The battery pack of a survey boat must stay put when the boat is snatched up, yet come out through a hatch that lies aft of it.

- Datum: the tray's top, under the pack's middle; x forward.
- Pack: 140 long, 90 wide, 72 high, 1.75 kg, standing on the tray. It is drawn out aft.
- Its top has a finger grip from x −55 to −41, 44 wide, which a hand must reach. Plugs and a pull loop are on its aft face.
- M3 nuts in the tray at x −44 and 56, y ±54.
- A strap, 20 wide and 1.5 thick, runs round pack and holder, centred 28 up.
- Load: 39 N in any direction.
- Room: 66 to each side, 79 high, 100 ahead.
- Damp air; 25 a year.

The pack slides in from aft, so the holder is a sleeve with a front wall, open at the mouth and underneath. The pack stands on the tray itself. Side and top play is 0.5 mm, and the mouth is flared over its first 3 mm.

Forward load bears on the front wall, upward load on the roof, and the strap takes the pull aft. A keeper on each cheek, with a 2.2 × 21 mm slot, stops the strap from sliding off its height.

At 25 a year a sintered PA12 piece needs no tool. It is printed standing on its front wall, so the layers run round the pack. Walls are 2 mm, with large windows in cheeks, roof and front to save material.

The roof is open from the mouth to a cross bar at x −22. That is 19 mm ahead of the finger grip, so fingers get in. Two 2 mm feet take the four M3 screws.

The model, in FreeCAD:

```python
"""Battery cradle. Holds the pack down and against its front wall; the strap runs round both, through a keeper on each cheek."""

import math

import FreeCAD as App
import Part
from FreeCAD import Vector

X, Y, Z = Vector(1, 0, 0), Vector(0, 1, 0), Vector(0, 0, 1)
PORT, STARBOARD = 1, -1
SIDES = (PORT, STARBOARD)
CLEAR = {3: 3.4, 4: 4.5, 5: 5.5, 6: 6.6}  # clearance holes, ISO 273 medium
BATTERY = (140, 90, 72)
CRADLE_WALL, CRADLE_PLAY, CRADLE_MOUTH, CRADLE_SCREW_Y, CRADLE_SCREW_XS = 2, 0.5, -58, 54, (-44, 56)
CRADLE_BAR_X, CRADLE_BAR_W = -22, 13  # the roof is open from the mouth to this bar, well ahead of the finger grip
STRAP_Z, STRAP_W, STRAP_T = 28, 20, 1.5
EAR_T = 2


def block(x0, x1, y0, y1, z0, z1):
    corner = Vector(min(x0, x1), min(y0, y1), min(z0, z1))
    return Part.makeBox(abs(x1 - x0), abs(y1 - y0), abs(z1 - z0), corner)


def rounded(box, way, radius):
    """The box with its edges along way rounded."""
    edges = [e for e in box.Edges if abs(e.tangentAt(e.FirstParameter).dot(way)) > 0.99]
    return box.makeFillet(radius, edges)


def mouth_outline(x, y, z):
    """A rectangle across the x axis, y and z being its half sizes."""
    return Part.makePolygon([Vector(x, -y, -z), Vector(x, y, -z), Vector(x, y, z), Vector(x, -y, z), Vector(x, -y, -z)])


length, width, height = BATTERY
front, half, roof = length / 2, width / 2 + CRADLE_PLAY, height + CRADLE_PLAY
nose, cheek, middle = front + CRADLE_WALL, half + CRADLE_WALL, (CRADLE_MOUTH + front) / 2

cradle = block(CRADLE_MOUTH, nose, -cheek, cheek, 0, roof + CRADLE_WALL)
cradle = cradle.multiFuse([
    block(CRADLE_MOUTH, nose, -CRADLE_SCREW_Y - 5, CRADLE_SCREW_Y + 5, 0, EAR_T),
    block(CRADLE_MOUTH, CRADLE_MOUTH + 8, -cheek - 4, cheek + 4, STRAP_Z - STRAP_W / 2 - 4, STRAP_Z + STRAP_W / 2 + 4),
]).removeSplitter()
cradle = cradle.cut(block(CRADLE_MOUTH, front, -half, half, 0, roof))

# lead-in
inset = 4 * math.tan(math.radians(20))
lead_in = Part.makeLoft([
    mouth_outline(CRADLE_MOUTH, half + 1, roof + 1),
    mouth_outline(CRADLE_MOUTH + 4, half + 1 - inset, roof + 1 - inset),
], True, True)
cradle = cradle.cut(lead_in)

for side in SIDES:
    cradle = cradle.cut(block(CRADLE_MOUTH, CRADLE_MOUTH + 8, side * cheek, side * (cheek + STRAP_T + 0.7), STRAP_Z - STRAP_W / 2 - 0.5, STRAP_Z + STRAP_W / 2 + 0.5))

window_z = height / 2 + 2
for i in SIDES:
    x, h = middle + i * 28, (height - 18) / 2
    cradle = cradle.cut(rounded(block(x - 23, x + 23, -width, width, window_z - h, window_z + h), Y, 8))

for x0, x1 in ((-front, CRADLE_BAR_X), (CRADLE_BAR_X + CRADLE_BAR_W, front - CRADLE_BAR_W)):
    y = (width - 14) / 2
    cradle = cradle.cut(rounded(block(x0, x1, -y, y, roof, roof + CRADLE_WALL), Z, 8))

y, h = (width - 40) / 2, (height - 22) / 2
cradle = cradle.cut(rounded(block(front, nose, -y, y, window_z - h, window_z + h), X, 8))

for x in CRADLE_SCREW_XS:
    for side in SIDES:
        cradle = cradle.cut(Part.makeCylinder(CLEAR[3] / 2, EAR_T, Vector(x, side * CRADLE_SCREW_Y, 0)))

result = cradle.removeSplitter()
Part.show(result)
```
